This is the turntable of a camera robot's head, 1,000 a year. The datum is the pan axis, with x along the tilt axis, which lies 24 mm above the part's underside. It sits on a shaft head 36 mm across with a 21 mm bore and M3 threads at 14.5 mm radius, at 70, 135, 225 and 290 degrees.

On top it carries two bearing uprights (M3 from below at x ±42.3, y ±9), a worm bracket (M3 from below at 6, -26 and from above at 31.6, -26) and a sensor (M2 at 29, ±7.5). A gear hangs below on M2.5 screws at 25 mm radius, at 30, 150 and 270 degrees. A flag takes M2.5 at 32 and 39 mm radius, at 135 degrees. A worm wheel of 21.2 mm radius turns at x 16.5 to 22.5. As the head pans, the end of a fixed axle, 5 mm across and 39.1 mm from the pan axis, passes 0.6 mm under the part.

Two leads with plugs up to 10.5 mm across pass down the shaft and need tying near (-5.5, 30). The cover leaves ±47.2 mm in x. A 26 N push can act 115 mm above the tilt axis.

Everything here bolts to one flat level, so a laser-cut plate does the job. Threads and countersinks follow in a jig.

I use 3 mm 5052-H32. A sideways push of 26 N, 139 mm above the plate's underside, loads the uprights with 43 N up and down. Bending at the shaft head's edge is then 1.04 N m. Even if only the 30 mm width of the plate's ends carried it, that is 23 MPa. Three millimetres also takes an M3 countersink 1.7 mm deep, so the screws under the uprights lie flush.

At that thickness the wheel's teeth reach 0.2 mm below the top face, so they run in a 7.4 x 15 mm slot. The leads get a keyhole: plugs drop through its 11 mm end, and the leads then move across to a 6 mm hole for a slit grommet. A 4 mm wide tab with wider ears at its tip holds their cable tie. The ends stop at x ±46.7, inside the cover.

The part in build123d (millimetres):

```python
"""Platform. x and y count from the pan axis, and z from the robot's foot: the underside lies at z = 160, and the tilt axis at z = 184."""

import math
from build123d import *

SPINDLE_SCREW_R = 14.5
GEAR_POST_R = 25
PLATFORM_Z, PLATFORM_T = 160, 3
PLATFORM_TOP = PLATFORM_Z + PLATFORM_T
FLAG_ANGLE = 135
FLAG_SCREW_RS = (32, 39)
SENSOR_PITCH = 15
GROMMET_HOLE = 6
LEAD_SLOT = 3.2
HARNESS_AT = (-5.5, 0)
PLUG_HOLE_AT = (3.8, 0)
PLUG_HOLE = 11
TIE_NECK = 4
TIE_EARS = 6
TAB_EARS = (32, 34)
UPRIGHT_X, UPRIGHT_T, UPRIGHT_SCREW_Y = 38.3, 8, 9
WORM_MODULE = 0.8
WHEEL_TEETH = 50
WHEEL_X = 19.5
WHEEL_W = 6
WHEEL_WEB = 3
WORM_D = 12
WHEEL_R = WORM_MODULE * WHEEL_TEETH / 2
WORM_Y = -WHEEL_R - WORM_D / 2
CLUTCH_T = 2
CLUTCH_XS = (WHEEL_X - WHEEL_WEB / 2 - CLUTCH_T, WHEEL_X + WHEEL_WEB / 2)
CLUTCH_SPACER_L = 5
VANE_T = 2
SHAFT_COLLAR_X = CLUTCH_XS[1] + CLUTCH_T + CLUTCH_SPACER_L + VANE_T
VANE_X = SHAFT_COLLAR_X - VANE_T / 2  # middle of the vane that the sensor reads, and so the sensor's x
BRACKET_PIVOT_X = 6
BRACKET_CLAMP_X = 31.6
TOP = Plane.XY
FRONT = Plane.XZ
CUT = Mode.SUBTRACT
UP = (Align.CENTER, Align.CENTER, Align.MIN)


def sin(degrees):
    return math.sin(math.radians(degrees))


def cos(degrees):
    return math.cos(math.radians(degrees))


def tan(degrees):
    return math.tan(math.radians(degrees))


def polar(r, angle):
    return r * cos(angle), r * sin(angle)


def pad(sketch, plane, start, end, mode=Mode.ADD, draft=0):
    """Extrudes a sketch from start to end, given in z on TOP and in y on FRONT. With draft it narrows on the way."""
    if plane is FRONT:
        start, end = -start, -end
    way = plane.z_dir * math.copysign(1, end - start)
    faces = [f if f.normal_at().dot(way) > 0 else -f for f in (plane.offset(start) * sketch).faces()]
    return extrude(faces, amount=abs(end - start), dir=way, taper=draft, mode=mode)


def discs(d, *spots):
    with BuildSketch() as s:
        with Locations(*(spots or [(0, 0)])):
            Circle(d / 2)
    return s.sketch


def rect(u0, u1, v0, v1, corner=0):
    with BuildSketch() as s:
        with Locations(((u0 + u1) / 2, (v0 + v1) / 2)):
            Rectangle(abs(u1 - u0), abs(v1 - v0))
        if corner:
            fillet(s.vertices(), corner)
    return s.sketch


def outline(*corners):
    """A polygon through (u, v), or (u, v, radius) for a round corner."""
    points = [c[:2] for c in corners]
    if sum(a[0] * b[1] - a[1] * b[0] for a, b in zip(points, points[1:] + points[:1])) < 0:
        points.reverse()
    with BuildSketch() as s:
        Polygon(*points, align=None)
        for u, v, radius in (c for c in corners if len(c) > 2):
            fillet(s.vertices().sort_by_distance((u, v, 0))[0], radius)
    return s.sketch


def posts(plane, spots, d, start, end, mode=Mode.ADD, draft=0):
    """Round bosses or holes, d across at their start."""
    way = plane.z_dir * math.copysign(1, end - start) * (-1 if plane is FRONT else 1)
    depth = abs(end - start)
    for u, v in spots:
        with Locations(Plane(plane.from_local_coords((u, v, -start if plane is FRONT else start)), z_dir=way)):
            if draft:
                Cone(d / 2, d / 2 - depth * tan(draft), depth, align=UP, mode=mode)
            else:
                Cylinder(d / 2, depth, align=UP, mode=mode)


def countersinks(plane, spots, size, start, end):
    """Holes for countersunk screws whose heads lie flush with the face at start."""
    bore, head = CLEAR[size], 2.24 * size + 0.1
    posts(plane, spots, bore, start, end, CUT)
    posts(plane, spots, head, start, start + math.copysign((head - bore) / 2, end - start), CUT, draft=45)


def both(spots):
    """Each spot and its mirror image."""
    return [(side * u, v) for u, v in spots for side in (1, -1)]


CLEAR = {2: 2.4, 2.5: 2.9, 3: 3.4, 4: 4.5}
SPINDLE_SCREWS = [polar(SPINDLE_SCREW_R, a) for a in (70, 135, 225, 290)]  # a driver reaches each beside the clutch that sits with the worm wheel on the tilt axis
GEAR_POSTS = [polar(GEAR_POST_R, a) for a in (30, 150, 270)]
FLAG_SCREWS = [polar(r, FLAG_ANGLE) for r in FLAG_SCREW_RS]
TILT_SENSOR_SCREWS = [(VANE_X, s * SENSOR_PITCH / 2) for s in (1, -1)]
UPRIGHT_SCREWS = both([(UPRIGHT_X + UPRIGHT_T / 2, s * UPRIGHT_SCREW_Y) for s in (1, -1)])


def platform_outline():
    x = UPRIGHT_X + UPRIGHT_T + 0.4
    edge = outline((x, 15, 3), (28, 20, 8), (10, 27, 10), (-17.5, 26.5, 4), (-26.5, 35.5, 2), (-35.5, 26.5, 2), (-26.5, 17.5, 3), (-x, 15, 3), (-x, -15, 3), (-24, -17, 8), (-4, -35, 6), (36, -35, 5), (38, -17, 3), (x, -15, 3))
    tab = rect(-TIE_NECK / 2, TIE_NECK / 2, 0, TAB_EARS[0]) + rect(-TIE_EARS / 2, TIE_EARS / 2, *TAB_EARS, 0.5)  # the head's leads are tied on it
    return edge + Pos(HARNESS_AT[0], 0) * tab


def wheel_slot():
    return rect(WHEEL_X - WHEEL_W / 2 - 0.7, WHEEL_X + WHEEL_W / 2 + 0.7, -7.5, 7.5, 1.5)


def harness_keyhole():
    """The plugs go down its wide end, and the leads' grommet sits in the narrow one."""
    return discs(PLUG_HOLE, PLUG_HOLE_AT) + discs(GROMMET_HOLE, HARNESS_AT) + rect(HARNESS_AT[0], PLUG_HOLE_AT[0], -LEAD_SLOT / 2, LEAD_SLOT / 2)


with BuildPart() as p:
    pad(platform_outline() - harness_keyhole() - wheel_slot(), TOP, PLATFORM_Z, PLATFORM_TOP)
    posts(TOP, SPINDLE_SCREWS, CLEAR[3], PLATFORM_Z, PLATFORM_TOP, CUT)
    countersinks(TOP, UPRIGHT_SCREWS + [(BRACKET_PIVOT_X, WORM_Y)], 3, PLATFORM_Z, PLATFORM_TOP)
    posts(TOP, [(BRACKET_CLAMP_X, WORM_Y)], 3, PLATFORM_Z, PLATFORM_TOP, CUT)
    posts(TOP, GEAR_POSTS + FLAG_SCREWS, 2.5, PLATFORM_Z, PLATFORM_TOP, CUT)
    posts(TOP, TILT_SENSOR_SCREWS, 2, PLATFORM_Z, PLATFORM_TOP, CUT)

result = p.part
```
